A pipe robot has a lifting bail of 9 mm rod that folds back along the hull when not in use. I need the rest it lies on. The part sits on the hull's flat side, over an M4 thread 9.5 deep. At the rear two places the joint between hull and deck runs 4.5 mm above the thread's axis; the deck's side is nominally flush, but the play in its screw holes lets it stand up to 0.25 mm proud. The rod runs along the hull with its centre 11 mm out from that face, and should come to lie 8 to 12 mm above the thread's axis.

The bail weighs about half a kilo and gets dropped onto its rests. A wheel turns 18 mm out from the same face, so nothing may reach that far, screw head included. It lives in sewage and gets hosed down. We fit four per robot, 600 a year.

A round post needs no alignment and gives the rod the same seat whichever way it is turned. I turn it from 303 bar, 10 mm in diameter, so the rod's centre rests 5 + 4.5 = 9.5 above the axis. It is 15 long. A round rod across a round post touches it at one point, here 11 from the hull, so the post runs on 4 past the contact.

One M4x20 cap screw goes through a 4.5 bore. If its head sat on the end, only 5 mm of thread would engage. A 7.5 mm recess, 3 deep, brings that to 8 mm, two diameters, and still stops short of the bottom of the thread. The head then stands 1 mm proud, at 16 from the hull, which leaves 2 to the wheel.

At the rear two places a plain foot, with its radius of 5, would cross the deck's joint by 0.5, and a deck 0.25 proud would tilt the post by about 1.5 degrees. So the foot's outer edge has a 1.2 mm chamfer, and the foot reaches only 3.8 from the axis. The post can shift 0.25 on its screw; even then it sits on the hull alone and clears the proud deck by 0.2. A 1 mm chamfer would leave nothing there.

The part in CadQuery (millimetres):

```python
"""Bail stop."""

import cadquery as cq

STOP_D = 10
STOP_L = 15
STOP_SEAT = 12
STOP_CHAMFER = 1.2  # keeps the foot on the hull, clear of a deck that stands proud
CLEAR = {2: 2.4, 2.5: 2.9, 3: 3.4, 4: 4.5, 5: 5.5, 6: 6.6}

BAIL_STOP = [
    (CLEAR[4] / 2, 0),
    (STOP_D / 2 - STOP_CHAMFER, 0),
    (STOP_D / 2, STOP_CHAMFER),
    (STOP_D / 2, STOP_L - 0.3),
    (STOP_D / 2 - 0.3, STOP_L),
    (3.75, STOP_L),
    (3.75, STOP_SEAT),
    (CLEAR[4] / 2, STOP_SEAT),
]

stop = cq.Workplane("XZ").polyline(BAIL_STOP).close().revolve(360, (0, 0), (0, 1))

result = stop
```
